At the tail of a leg press's lifting arm sits a cable pulley, 114 mm in diameter. Design the piece that joins the tail to the pulley's two side plates and covers the pulley's top.

Datum is the axle, seen from the side, with the arm at rest. The tail is a 60 mm tube with a 3.5 mm wall, coming from the front. Its axis falls 7° to the rear and passes 37 mm below the axle; its end will be mitred to suit. The side plates' outer faces are 34 mm apart. The cable rises in front of the pulley, goes over the top and leaves to the rear, falling at 19°.

A 10 mm stop on the cable's end must pass over the mounted pulley, whose groove floor has a radius of 48 mm. The pulley's load is at most 3.7 kN. All joints are welded; 1,500 a year.

One strip of 3 mm S355 does it, laser-cut and rolled, with no die to pay for.

The first flat, 112 mm long, slopes up to the rear at 56° and takes the tail. The tube meets it at 63°, so its footprint is 60 / sin 63° = 67 mm long and lies within the flat's length.

The strip then curves through 71° at an inside radius of 62 mm. That clears the pulley's rim by 5 mm and leaves 14 mm above the groove's floor, enough for the 10 mm stop. A last flat of 34 mm falls at 15°, nearly along the leaving cable.

The width is 56 mm. That covers the tail's 53 mm bore, though the tube's wall overhangs by 2 mm on each side. With the side plates 34 mm apart outside, 11 mm is left on each side for their fillet welds. The strip is powder coated with the arm.

The model, in OpenSCAD:

```openscad
/*
Hood strap, drawn upside down: the first flat's outer face lies level on z = 0.

The pulley's axle is at x = 0, z = 65, along y; the rear end is toward +x.
*/

$fn = 96;

THIN = 3;
HOOD_R = 62;
HOOD_ARC = 71;
HOOD_BACK = 112;
HOOD_PEAK = 34;
HOOD_W = 56;
CORNER_R = 4;
eps = 0.1;

function on_bend(radius, angle) =
    [radius * sin(angle), THIN + HOOD_R - radius * cos(angle)];

function peak_end(radius) =
    on_bend(radius, HOOD_ARC) + HOOD_PEAK * [cos(HOOD_ARC), sin(HOOD_ARC)];

module strap() {
    rotate([90, 0, 0])
        linear_extrude(HOOD_W, center = true)
            polygon([
                [-HOOD_BACK, 0],
                for (a = [0 : HOOD_ARC]) on_bend(HOOD_R + THIN, a),
                peak_end(HOOD_R + THIN),
                peak_end(HOOD_R),
                for (a = [HOOD_ARC : -1 : 0]) on_bend(HOOD_R, a),
                [-HOOD_BACK, THIN]
            ]);
}

// Rounds both corners of a strap end that lies at x = 0 and faces +x
module corner_cutters() {
    for (side = [0, 1])
        mirror([0, side, 0])
            translate([-CORNER_R, HOOD_W / 2 - CORNER_R, -eps])
                linear_extrude(THIN + 2 * eps)
                    difference() {
                        square(CORNER_R + eps);
                        circle(CORNER_R);
                    }
}

difference() {
    strap();

    // the four corners of the strap
    translate([-HOOD_BACK, 0, 0])
        mirror([1, 0, 0])
            corner_cutters();
    translate([0, 0, THIN + HOOD_R])
        rotate([0, -HOOD_ARC, 0])
            translate([HOOD_PEAK, 0, -THIN - HOOD_R])
                corner_cutters();
}
```
